A leg socket has an outer frame of vacuum-formed polypropylene, 4 mm thick. Its flat floor carries the wearer and is too weak alone. This part strengthens it from inside. The upper socket differs for each wearer; the lower end is always the same.

Datum: the axis of the metal flange, at the height of the frame's inside floor. The floor's own centre lies 1.5 mm to the rear and 1.5 mm to the inner side of it.
- Below the frame, a metal flange, 56 mm across, supports it.
- Above, a metal base, 60 mm across and 6 mm thick, with a 1 mm round on its lower edge, clamps down with its underside at 5 mm. It has a 14 mm boss, 2 mm long, underneath.
- Four 9.88 mm posts pass through, on a radius of 18.5 mm, 90° apart, the first 15° from the rear toward the inner side. The base is screwed down on their ends, which fixes its height.
- A 37 mm valve opening in the wall, centred 12 mm forward, 57 mm to the inner side and 46 mm up, its axis turned 11° forward and 11° down, stays clear.
- A soft inner socket rests on top.
- Load: 1,226 N, 43 mm off centre, at every step. Sweat. 5,000 a year.

The pad has to act as one piece with the frame, so it is polypropylene too and is hot-plate welded over its whole face. Floor and pad together are 9 mm thick; bending stress falls with thickness squared, to about a fifth of that in 4 mm.

The load passes from the floor into the wall round a bend. The pad fills that bend and runs on up the wall 5 mm thick. From about 22 mm up it thins, to about 1.3 mm at its rim, 35 mm up, so the stiffness doesn't end in a step. The rim lies above the lower edge of the valve opening, which weakens the wall, and the pad is cut out to the same 37 mm.

A 61 mm recess takes the base, with a 1 mm radius in its corner. Holes of 15 and 10.5 mm clear the boss and posts. The outside must match the frame's curved inside closely to weld, so the pad is milled; one shape serves every wearer.

The recess gets its final depth only after welding. The weld squeezes out some tenths of a millimetre and a formed floor varies by as much, but the base presses floor and pad together by only 0.04 mm, so in a recess cut to depth beforehand it could sit loose. The pad is therefore made with 1 mm more on the floor of the recess. After welding, a long cutter with the same 1 mm corner radius mills this floor from above to 9.04 mm above the frame's underside, within 0.03 mm, so that the base always presses.

CAD program (CadQuery, mm):

```python
"""Floor pad, as it is before welding.

The origin lies on the flange's axis, 3 mm below the frame's inside floor. Z runs up, the front is -X and the inner side is -Y.
"""

import math
from itertools import pairwise
import cadquery as cq


def polar(radius, degrees):
    return radius * math.cos(math.radians(degrees)), radius * math.sin(math.radians(degrees))


SOCKET_ROWS = [(-1, -28.5, -1.5, 30, 0), (5, -37, -1.5, 38.5, 0), (13, -48, -2, 46.5, 0.5), (27, -59.5, -5, 55, 1.5), (46, -64, -7, 61, 4), (71, -65, -7, 64, 4),
               (115, -66, -7, 66, 2), (159, -67, -8, 69, 1), (195, -68, -9, 73, 0), (234, -69, -10, 77, 0), (269, -70, -10, 79, 0), (325, -71.5, -10, 80.5, 0)]
SOCKET_WALL = 4
BRIM_Z = 265
LINER_BRIM = [265, 264, 267, 275, 286, 295, 297, 289, 275, 269, 273, 284, 294, 298, 290, 275, 264, 257, 257, 261, 263, 264, 265, 265]
SOCKET_SHAPE = [-2, 0, 3, 3, 0, -4, -5, -4, -1, 2, 2, 1, 0, 1, 3, 2, -2, -7, -9, -7, -2, 2, 2, 0]
BRIM_FLARE = [15, 12, 9, 6, 4, 3, 3, 3, 4, 4, 4, 4, 4, 4, 4, 5, 6, 6, 6, 7, 9, 13, 16, 16]
SOCKET_BLEND = [(115, 0, 0, 0), (160, 0.15, 0.3, 0), (195, 0.6, 0.65, 0), (235, 1, 1, 0), (247, 1, 1, 0.12), (257, 1, 1, 0.5), (BRIM_Z, 1, 1, 1),
                (273, 0.95, 1, 1.35), (290, 0.65, 1, 1.6), (SOCKET_ROWS[-1][0], 0, 1, 1.8)]
ANCHOR_TURN = -60
FLOOR_Z = SOCKET_ROWS[0][0]
BASE_TOP = 14
FLOOR_THICK = 9
BASE_Z = FLOOR_Z + FLOOR_THICK
FLOOR_SQUEEZE = 0.04  # what the frame's floor and the pad together give under the base
BASE_R = 30
BASE_BOSS_R = 7
POSTS = [polar(18.5, 45 + 90 * k) for k in range(4)]
POST_SEAT = 10
PAD_STOCK = 1  # on the floor of the recess, milled off after welding
PAD_SEAT, PAD_RECESS, PAD_FILLET, PAD_BORE, PAD_POST_HOLE = BASE_Z + FLOOR_SQUEEZE + PAD_STOCK, 2 * BASE_R + 1, 1, 2 * BASE_BOSS_R + 1, POST_SEAT + 0.5
PAD_RIM_Z, PAD_WALL, PAD_TAPER = 38, 5, (22, 42)
AIR_VALVE_AT, AIR_VALVE_TURN, AIR_VALVE_DIP = (-12, -57, 49.5), 259, 11  # the middle of the flat on the inner socket
AIR_D = 36
AIR_PORT = AIR_D + 1
AIR_IN_SOCKET = (cq.Location(AIR_VALVE_AT) * cq.Location((0, 0, 0), (0, 0, 1), AIR_VALVE_TURN)
                 * cq.Location((0, 0, 0), (0, 1, 0), 90 + AIR_VALVE_DIP))


def eased(rows, count):
    """Rows at even steps, on curves through the given rows that never overshoot them."""
    steps = [math.hypot(b[0] - a[0], max(abs(v - u) for u, v in zip(a[1:5], b[1:5]))) for a, b in pairwise(rows)]
    rates = [[(v - u) / h for u, v in zip(a, b)] for (a, b), h in zip(pairwise(rows), steps)]
    slopes = [rates[0], *([2 * p * q / (p + q) if p * q > 0 else 0 for p, q in zip(a, b)] for a, b in pairwise(rates)), rates[-1]]
    out = []
    for i in range(count):
        s, k = i * sum(steps) / (count - 1), 0
        while k < len(steps) - 1 and s > steps[k]:
            s, k = s - steps[k], k + 1
        t, h = s / steps[k], steps[k]
        out.append([(1 + 2 * t) * (1 - t) ** 2 * a + t * (1 - t) ** 2 * h * p + t * t * (3 - 2 * t) * b + t * t * (t - 1) * h * q
                    for a, b, p, q in zip(rows[k], rows[k + 1], slopes[k], slopes[k + 1])])
    return out


def socket_skin():
    """Rings of points on the socket frame's skin; the upper rings follow the wave of the brim."""
    rows, start = eased(SOCKET_ROWS, 160), SOCKET_BLEND[0][0]

    def point(z, degrees, more):
        a, b = next((a, b) for a, b in pairwise(rows) if b[0] >= z - 1e-6)
        front, y, r, flat = (u + (v - u) * (z - a[0]) / (b[0] - a[0]) for u, v in zip(a[1:], b[1:]))
        return cq.Vector(front + r, y, z) + cq.Vector(*polar(r + more - flat * max(polar(1, degrees)[0], 0) ** 4, degrees))

    levels = [*((row[0], 0, 0, 0) for row in rows[::4] if row[0] < start - 4), *eased(SOCKET_BLEND, 28)]
    return [[point(z + wave * (brim - BRIM_Z), 15 * k, shape * out + flare * wide) for k, (brim, out, wide) in enumerate(zip(LINER_BRIM, SOCKET_SHAPE, BRIM_FLARE))]
            for z, wave, shape, flare in levels]


def socket_body(inset, pad=0):
    """The socket frame's skin, or a body that lies so far inside it, and at its lower end further in by the wall of a pad."""
    skin, rings, (full, none) = socket_skin(), [], PAD_TAPER
    for k, ring in enumerate(skin):
        points, depth = [], inset + pad * min(max((none - ring[0].z) / (none - full), 0), 1)
        for j, point in enumerate(ring):
            up = skin[min(k + 1, len(skin) - 1)][j] - skin[max(k - 1, 0)][j]
            point = point - (ring[(j + 1) % 24] - ring[j - 1]).cross(up).normalized() * depth
            if k in (0, len(skin) - 1):
                level = SOCKET_ROWS[-1][0] if k else FLOOR_Z + depth + FLOOR_SQUEEZE * (depth > 0)
                point = point + up * ((level - point.z) / up.z)
            points.append(point)
        rings.append(cq.Wire.assembleEdges([cq.Edge.makeSpline(points[6:] + points[:6], periodic=True, parameters=list(range(25)))]))
    return cq.Workplane(obj=cq.Solid.makeLoft(rings))


slab = cq.Workplane("XY").box(300, 300, PAD_RIM_Z, centered=(True, True, False))
hollow = socket_body(SOCKET_WALL, PAD_WALL).intersect(slab.translate((0, 0, BASE_TOP)))
recess = (
    cq.Workplane("XY", origin=(0, 0, PAD_SEAT))
    .circle(PAD_RECESS / 2)
    .extrude(BASE_TOP - PAD_SEAT)
    .faces("<Z")
    .edges()
    .fillet(PAD_FILLET)
)
bore = cq.Workplane("XY", origin=(0, 0, PAD_SEAT)).circle(PAD_BORE / 2).extrude(-FLOOR_THICK)
post_holes = (
    cq.Workplane("XY", origin=(0, 0, PAD_SEAT))
    .pushPoints(POSTS)
    .circle(PAD_POST_HOLE / 2)
    .extrude(-FLOOR_THICK)
    .rotate((0, 0, 0), (0, 0, 1), ANCHOR_TURN)
)
air_port = cq.Workplane(cq.Plane(AIR_IN_SOCKET)).workplane(offset=14).circle(AIR_PORT / 2).extrude(-20)

result = (
    socket_body(SOCKET_WALL)
    .intersect(slab)
    .cut(hollow)
    .cut(recess)
    .cut(bore)
    .cut(post_holes)
    .cut(air_port)
)
```
